Mist from a fogger has to rise through the middle of a 16 L polyethylene tank without meeting the liquid, which stands up to about 160 mm above the tank's underside. The passage starts in a 75.1 mm hole in the tank's 4 mm floor, flush with the underside, where the joint must be watertight for good. At the top it enters a loose socket of 76 mm bore under the lid, which has a stop with a 69 mm opening 201 mm above the underside; the lid must seat on the tank and not on this piece. Disinfectant wets it on both sides, and 200 are needed a year.

A plain tube does the job, and standard polyethylene pipe comes at 75 to 75.7 mm outside, which suits the socket; for a pipe over 75.1 mm the hole must be routed wider. HDPE is chosen for the joint: it welds to the tank's floor, where an adhesive would hold poorly, and it bears the disinfectant.

The pipe is sawn to 197 mm. That stops it 4 mm short of the socket's stop. A gap of 1 mm would be too little: the tank is rotomoulded, and the 207 mm from its underside to the lid's seat can vary by about 1%, or 2 mm, so on a low tank the lid would land on the pipe. With 4 mm, a low tank still leaves 2 mm, and the lid comes down on the tank first. The pipe ends about 37 mm above the highest liquid, which leaves room for slosh when the robot brakes.

The wall is 3 mm. The bore is then 69 mm, the same as the opening above, so the mist meets no step. The liquid presses on the wall with only 1.6 kPa, so the wall is set by the weld and by handling, not by pressure.

The part in build123d (millimetres):

```python
"""Chimney."""

from build123d import *

SEAM_Z = 499
LID_TOP = 732
COLLAR_STOP = 32
PIPE_D = 75
CHIMNEY_WALL, CHIMNEY_L = 3, LID_TOP - COLLAR_STOP - 4 - SEAM_Z  # ends 4 under the socket's stop, as the tank can come out 2 low


def turned(*outline):
    """Solid of revolution about z; the outline is given as (diameter, z)."""
    with BuildPart() as part:
        with BuildSketch(Plane.XZ):
            Polygon(*[(d / 2, z) for d, z in outline], align=None)
        revolve(axis=Axis.Z)
    return part.part


outer = PIPE_D
inner = PIPE_D - 2 * CHIMNEY_WALL
z0 = 0
z1 = CHIMNEY_L

result = turned((inner, z0), (outer, z0), (outer, z1), (inner, z1))
```
